- Datum: roll axis at x = y = 0; z as in the wrist fork.
- The part hangs a robot wrist's roll servo under its housing and holds the pinion to the wheel.
- Housing: underside at z 90.5; two holes Ø6.82, 1.8 deep, for pilots at (28.6, ±10.25), with M3 screws from above. Its ears leave 34 mm in y, and leads 1.4 thick must pass on the -y side.
- Wheel: Ø38.7, z 76 to 85.
- Pinion cage at x 21.75: Ø12, z 66.9 to 88.5. Its lowest 1 mm is a flange Ø14 with a flat 6.2 from centre, toward the wheel.
- Servo: case face at z 66.9; 2.2 mm screws at (13.45, ±10.25) and (-7.25, ±10.25). The pinion's spline places it, so these need float.
- Tooth force up to 542 N, at the servo's torque limit of 1.4 N m. Annual need: 50.

What matters is the 21.75 mm between pinion and wheel under 542 N. Cage seat and pilots are therefore in one piece and are milled in one set-up, after printing in PLA with the floor on the bed.

The shape is an L. A floor 2.4 mm thick carries the servo, and a post from x 20.2 to x 34 rises to the housing. The post stands 0.9 mm clear of the wheel. It surrounds the cage on the far side and is open toward the wheel, so the teeth can meet.

The cage is pressed into Ø11.94. A flat in the flange's recess turns its window the right way, and the servo's case shuts it in. A boss on the floor backs the cage up to z 75.1, 0.9 under the wheel.

The servo's screws pass Ø2.8 holes, so it can settle on its spline. At 29 mm wide, the tray leaves 2.5 mm on each side for the leads.

The model, in build123d:

```python
"""Roll tray. Hangs the roll servo under the housing, and carries its pinion's cage."""

from functools import cache
from build123d import *

PLAY = 0.2  # a side, where printed pieces push together
PRESS = 0.06  # on the diameter, at the seats and journals of printed pieces, which are milled to size; shoulders keep each bearing in
LEDGE = 0.3  # what prints over air
SKIN = 2.4
PILOT_D, PILOT_H = 6.8, 1.6  # round an insert, where a joint takes shear
INSERT_D = 4
INSERT_HOLE = 7.5
SMALL_TAP_GRIP = 2.4
ROLL_BEARING = (25, 32, 4)  # 6705
SERVO_HOLES = [(x, y) for x in (-8.3, -29) for y in (-10.25, 10.25)]
SERVO_FLOAT_HOLE = 2.8  # for its screws, where the spline places the servo
MODULE = 0.5
PINION_TEETH = 11
ROLL_TEETH = 76
CAGE_D = 12
CAGE_FLANGE, CAGE_FLANGE_T, CAGE_KEY = 14, 1, 6.2  # the servo's case keeps it in, and a flat turns its window to the wheel
SLEEVE_L = 8.2
CAGE_SEAT = CAGE_D - PRESS
ROLL_TOP = 99.5
ROLL_PLATE = 9
TAB_HOLE_X = 28.6
ROLL_SPAN = 10
ROLL_GEAR_W = 9
ROLL_GEAR_GAP = 0.9
ROLL_X = MODULE * (PINION_TEETH + ROLL_TEETH) / 2
ROLL_FOOT = ROLL_TOP - ROLL_SPAN - ROLL_BEARING[2]
ROLL_GEAR_Z = ROLL_FOOT - 0.5 - ROLL_GEAR_W
TRAY_Z = ROLL_GEAR_Z - ROLL_GEAR_GAP - SLEEVE_L
TRAY_X, TRAY_W, TRAY_POST_X = (-11, 34), 29, 20.2
TRAY_SCREWS = [(TAB_HOLE_X, side * 10.25) for side in (-1, 1)]
AXES = {"x": (Plane.YZ, 1), "y": (Plane.XZ, -1), "z": (Plane.XY, 1)}
CENTRE = [(0, 0)]
STANDING = (Align.CENTER, Align.CENTER, Align.MIN)
CUT = Mode.SUBTRACT


def across(axis, at):
    """The sketch plane square to an axis; it is drawn in the other two coordinates."""
    plane, way = AXES[axis]
    return plane.offset(way * at)


def starts(axis, a, b, at):
    """Planes at the points of across(axis, a) that look toward b."""
    plane = across(axis, a)
    return [Plane(plane.from_local_coords(p), plane.x_dir, across(axis, b).origin - plane.origin) for p in at]


def boss(d, a, b, at=CENTRE, axis="z", lead=0):
    """A round boss from a to its tip at b."""
    with Locations(*starts(axis, a, b, at)):
        Cylinder(d / 2, abs(b - a) - lead, align=STANDING)
        if lead:
            with Locations((0, 0, abs(b - a) - lead)):
                Cone(d / 2, d / 2 - lead, lead, align=STANDING)


def hole(d, a, b, at=CENTRE, axis="z", lead=0):
    """A round hole from its mouth at a to b."""
    with Locations(*starts(axis, a, b, at)):
        Cylinder(d / 2, abs(b - a), align=STANDING, mode=CUT)
        if lead:
            Cone(d / 2 + lead, d / 2, lead, align=STANDING, mode=CUT)


def block(xs, ys, zs, mode=Mode.ADD):
    with Locations((sum(xs) / 2, sum(ys) / 2, sum(zs) / 2)):
        Box(*(abs(b - a) for a, b in (xs, ys, zs)), mode=mode)


def both(size):
    return -size / 2, size / 2


def pull(sketch, axis, a, b, mode=Mode.ADD):
    """Extrudes a flat sketch along an axis from a to b."""
    extrude(across(axis, a) * sketch, amount=abs(b - a), dir=(across(axis, b).origin - across(axis, a).origin).normalized(), mode=mode)


def insert_holes(a, way, at, axis="z"):
    hole(INSERT_D, a, a + way * INSERT_HOLE, at, axis)


@cache
def cage_flange(play=0.0):
    with BuildSketch() as flat:
        Circle(CAGE_FLANGE / 2 + play)
        split(bisect_by=Plane.YZ.offset(-CAGE_KEY - play))
    return flat.sketch


def cage_seat(case, end, at, toward, axis="z"):
    """From a servo's case outward, for a pinion that lies toward that angle from its wheel."""
    pull(Pos(at) * Rot(0, 0, toward) * cage_flange(PLAY / 2), axis, case, case + CAGE_FLANGE_T, CUT)
    hole(CAGE_SEAT, case + CAGE_FLANGE_T, end, [at], axis, LEDGE)


top, floor, pinion = ROLL_TOP - ROLL_PLATE, TRAY_Z + SMALL_TAP_GRIP, [(ROLL_X, 0)]
with BuildPart() as tray:
    with BuildSketch(across("z", TRAY_Z)):
        with Locations((sum(TRAY_X) / 2, 0)):
            RectangleRounded(TRAY_X[1] - TRAY_X[0], TRAY_W, 3)
    extrude(amount=top - TRAY_Z)
    block((TRAY_X[0], TRAY_POST_X), both(TRAY_W), (floor, top), CUT)
    boss(CAGE_D + 2 * SKIN, floor, TRAY_Z + SLEEVE_L, pinion)
    boss(PILOT_D, top, top + PILOT_H, TRAY_SCREWS, lead=LEDGE)
    cage_seat(TRAY_Z, top, pinion[0], 0)
    hole(SERVO_FLOAT_HOLE, floor, TRAY_Z, [(ROLL_X + x, y) for x, y in SERVO_HOLES])
    insert_holes(top + PILOT_H, -1, TRAY_SCREWS)

result = tray.part
```
